Under the beam of a cutting portal, a tapered cover hides frame and cables. This is its left half, seen from the front.

Datum: mid-span, on the beam's centre line, level with the lower edge of the beam's side skins. x runs left, y to the rear, z up.
- The skins' outer faces lie at y = ±300. The other half begins at x = 0; the column's face is at x = 2,076.
- Two carriers have M5 threads at x = 324 and 1,630, y = ±160. Their lower faces lie at z = −140 and −46 and rise outward by 4.1°. They are welded, so the threads scatter by about a millimetre.
- A robot's foot hangs at mid-span: keep x below 280 free from the front to y = 220. Its plug, from y = 190 to 251 and z = −136 to −92, should be hidden from the rear.
- Load: own weight, with vibration. Spatter comes from below.
- 60 a year.

It only has to hang, stay flat and shed spatter, so 2 mm DC01 will do: about 21 kg on four screws. It is laser-cut, bent and powder coated.

The bottom follows the carriers, from 165 mm deep at mid-span to 16 mm at the column. Both sides fold up from it and lean outward by 0.3 in 1, to meet the beam's skins. The depth changes evenly, so both fold lines are straight and each side is one bend, with an inside radius of 6 mm.

The pocket for the robot's foot is cut 290 mm along and back to y = 228, open to the front. A narrow strip and the full rear wall remain behind it and hide the plug from the rear. The ends stop 1 mm short of mid-span and 4 mm short of the column. Screw holes are 6.6 mm instead of 5.5, for the scatter of the carriers.

The model, in OpenSCAD:

```openscad
// Left belly. In this program x runs right, so the piece lies at negative x.

$fn = 96;

CLEARANCE = 6.6; // ISO 273, a size up from M5, for the scatter of the welded frame
EDGE_BREAK = 0.3; // at 45 degrees, on the cut edges of sheets, plates and castings too large to tumble
PORTAL_WIDTH = 5600;
INNER_FOOT = -850;
INNER_LEAN = 3;
SKIN = 2;
BEND_RADIUS = 6;
BEAM_EDGE = 2400;
BEAM_WIDTH = 600;
BELLY = 165;
BELLY_END = 16;
BELLY_LEAN = 0.3;
POCKET_HALF = 290;
POCKET_BACK = 228;
HANGERS = [POCKET_HALF + 4, 1600];
eps = 0.01;

function inner_x(z) = INNER_FOOT + z * tan(INNER_LEAN);

half_length = PORTAL_WIDTH / 2 + inner_x(BEAM_EDGE);
start = 1;
end = half_length - 4;

function keel_z(x) = -BELLY + (BELLY - BELLY_END) * x / half_length;

slope = atan((BELLY - BELLY_END) / half_length); // of the keel
roll = atan(BELLY_LEAN);                         // of the sides, from upright
bend = acos(cos(slope) * sin(roll));
setback = (BEND_RADIUS + SKIN) * tan(bend / 2);
taper = atan(BELLY_LEAN * sin(slope));           // of the fold, seen in the bottom
rise = atan(tan(slope) / cos(roll));             // of the fold, seen in a side

// Edges of the flats along the fold, each in the plane of its own flat
function bottom_edge(u) =
    BEAM_WIDTH / 2 - 1 + BELLY_LEAN * keel_z(u * cos(slope)) - setback / cos(taper);
function side_edge(x) = keel_z(x) / cos(roll) + setback / cos(rise);

function bottom_outline(inset) =
    let (a = start / cos(slope) + inset, b = end / cos(slope) - inset)
    [[a, -bottom_edge(a)], [b, -bottom_edge(b)], [b, bottom_edge(b)], [a, bottom_edge(a)]];

function side_outline(from, inset) =
    let (a = from + inset, b = end - inset, top = -1 / cos(roll) - inset)
    [[a, side_edge(a)], [b, side_edge(b)], [b, top], [a, top]];

// A flat with broken edges; the outlines differ only at its free edges
module panel(outline, broken) {
    hull() {
        linear_extrude(SKIN) polygon(broken);
        translate([0, 0, EDGE_BREAK])
            linear_extrude(SKIN - 2 * EDGE_BREAK) polygon(outline);
    }
}

// From the outer face of the bottom at x = 0, with x along the keel and z into the belly
module on_keel() {
    translate([0, 0, keel_z(0)]) rotate([0, -slope, 0]) children();
}

module pocket_block(grow, z, height) {
    translate([-10, -BEAM_WIDTH / 2, z])
        cube([POCKET_HALF / cos(slope) + 10 + grow, BEAM_WIDTH / 2 + POCKET_BACK + grow, height]);
}

// The pocket for the arm's base, flared at both faces to break its edges
module pocket() {
    translate([0, 0, SKIN / 2])
        for (m = [0, 1])
            mirror([0, 0, m])
                hull() {
                    pocket_block(0, -0.1, SKIN / 2 - EDGE_BREAK + 0.1);
                    pocket_block(EDGE_BREAK + 1, SKIN / 2 + 1, 1);
                }
}

module bottom() {
    difference() {
        panel(bottom_outline(0), bottom_outline(EDGE_BREAK));
        pocket();
        for (x = HANGERS, y = [-160, 160])
            translate([(x + 30) / cos(slope), y, -1])
                cylinder(d = CLEARANCE, h = SKIN + 2);
    }
}

module side(from) {
    translate([0, BEAM_WIDTH / 2 - 1, 0])
        rotate([90 - roll, 0, 0])
            panel(side_outline(from, 0), side_outline(from, EDGE_BREAK));
}

module bend_profile() {
    steps = 32;
    outer = BEND_RADIUS + SKIN;
    lap = eps * [cos(bend), sin(bend)];
    function arc(r, a) = [-setback + r * sin(a), outer - r * cos(a)];
    polygon(concat(
        [arc(outer, 0) - [eps, 0]],
        [for (i = [0 : steps]) arc(outer, bend * i / steps)],
        [arc(outer, bend) + lap, arc(BEND_RADIUS, bend) + lap],
        [for (i = [steps : -1 : 0]) arc(BEND_RADIUS, bend * i / steps)],
        [arc(BEND_RADIUS, 0) - [eps, 0]]
    ));
}

// The bend between bottom and side, as long as both flats reach
module curve(from) {
    a = from / (cos(slope) * cos(taper)) + setback * tan(rise);
    b = end / (cos(slope) * cos(taper)) - setback * tan(taper);
    on_keel()
        translate([0, BEAM_WIDTH / 2 - 1 + BELLY_LEAN * keel_z(0), 0])
            rotate([0, 0, taper])
                translate([a, 0, 0])
                    rotate([90, 0, 90])
                        linear_extrude(b - a) bend_profile();
}

// Half of the fish belly, with the pocket for the arm's base open to the front
module right_belly() {
    on_keel() bottom();
    side(start);
    curve(start);
    mirror([0, 1, 0]) {
        side(POCKET_HALF);
        curve(POCKET_HALF);
    }
}

mirror([1, 0, 0])
    union() right_belly();
```
